Design the beam that joins the two rear posts of a glazed robot cell at the top.

- The posts are 50 mm square, with 1666 mm between them.
- Datum: the middle of the span, and the underside of the roof sheet, which rests on the beam.
- The rear window, 10 mm clear sheet, lies on the beam's rear side. Its top edge is 22 mm below the datum. It must come off from behind.
- A strip light of 0.6 kg hangs on the side toward the doors. Its two M5 holes are 1160 mm apart, centred 160 mm left of the middle as seen from the doors.
- Someone pushing on the window puts 150 N on the middle of the beam.
- Ethanol vapour and wet wiping.
- 20 a year.

The push bends the beam by 150 x 1666 / 4 = 62 N m. A 50 x 50 x 2 tube takes that at about 11 MPa and gives 0.5 mm, and it sits flush with the posts. Stainless 304 stands the wiping.

All fixings are M5, and the wall is too thin to tap, so they go into rivet nuts in 7 mm holes with a small countersink. The window gets five on the rear face, 286 mm apart about the middle. They lie 37 mm below the roof sheet, about 12 mm under the tube's centre line, because the window's top edge is at 22 mm and its holes need 15 mm from centre to edge.

The light gets two on the front face, on the centre line, 740 mm left and 420 mm right of the middle. The tube is sawn to 1666 mm and drilled.

The part in OpenSCAD (millimetres):

```openscad
// Rear top beam, drawn along z, which points right as seen from the doors; x points to the rear, y up.
// The origin is on the tube's centre line at mid-span, 25 below the roof sheet.

$fn = 96;

ROOF_SHEET = 1.9;
RIVET_HOLE = 7;
RIVET_HEAD = 8;
HEIGHT = 1980;
DECK_Z = 550;
TUBE = 50;
WALL = 2;
TUBE_R = 3;
LEG_X = 858;
INNER_X = LEG_X - TUBE / 2;
POST_TOP = HEIGHT - ROOF_SHEET;
TOP_BEAM_Z = POST_TOP - TUBE / 2;
REAR_SCREW_X = [for (k = [-2:2]) 286 * k];
REAR_SCREW_Z = [DECK_Z + 24, 1941];
LIGHT_X = -160;
LIGHT_HOLES = 1160;
eps = 0.01;

module rounded_rectangle(w, h, r) {
    offset(r) square([w - 2 * r, h - 2 * r], center = true);
}

module box_tube(w, h, z0, z1, wall = WALL) {
    translate([0, 0, z0])
        linear_extrude(z1 - z0)
            difference() {
                rounded_rectangle(w, h, TUBE_R);
                rounded_rectangle(w - 2 * wall, h - 2 * wall, TUBE_R - wall);
            }
}

// A hole down along -z through the wall, with its rim chamfered to the rivet's head.
module rivet_hole() {
    chamfer = (RIVET_HEAD - RIVET_HOLE) / 2;
    translate([0, 0, -WALL - eps])
        cylinder(d = RIVET_HOLE, h = WALL + 2 * eps);
    translate([0, 0, -chamfer])
        cylinder(r1 = RIVET_HOLE / 2, r2 = RIVET_HEAD / 2 + eps, h = chamfer + eps);
}

// Holes on the tube's rear face, drop below its middle.
module rear_pane_holes(out, drop) {
    for (x = REAR_SCREW_X)
        translate([out, -drop, x])
            rotate([0, 90, 0])
                rivet_hole();
}

// Holes on the middle of the tube's front face.
module light_holes(out) {
    for (z = [LIGHT_X - LIGHT_HOLES / 2, LIGHT_X + LIGHT_HOLES / 2])
        translate([-out, 0, z])
            rotate([0, -90, 0])
                rivet_hole();
}

difference() {
    box_tube(TUBE, TUBE, -INNER_X, INNER_X);
    light_holes(TUBE / 2);
    rear_pane_holes(TUBE / 2, TOP_BEAM_Z - REAR_SCREW_Z[1]);
}
```
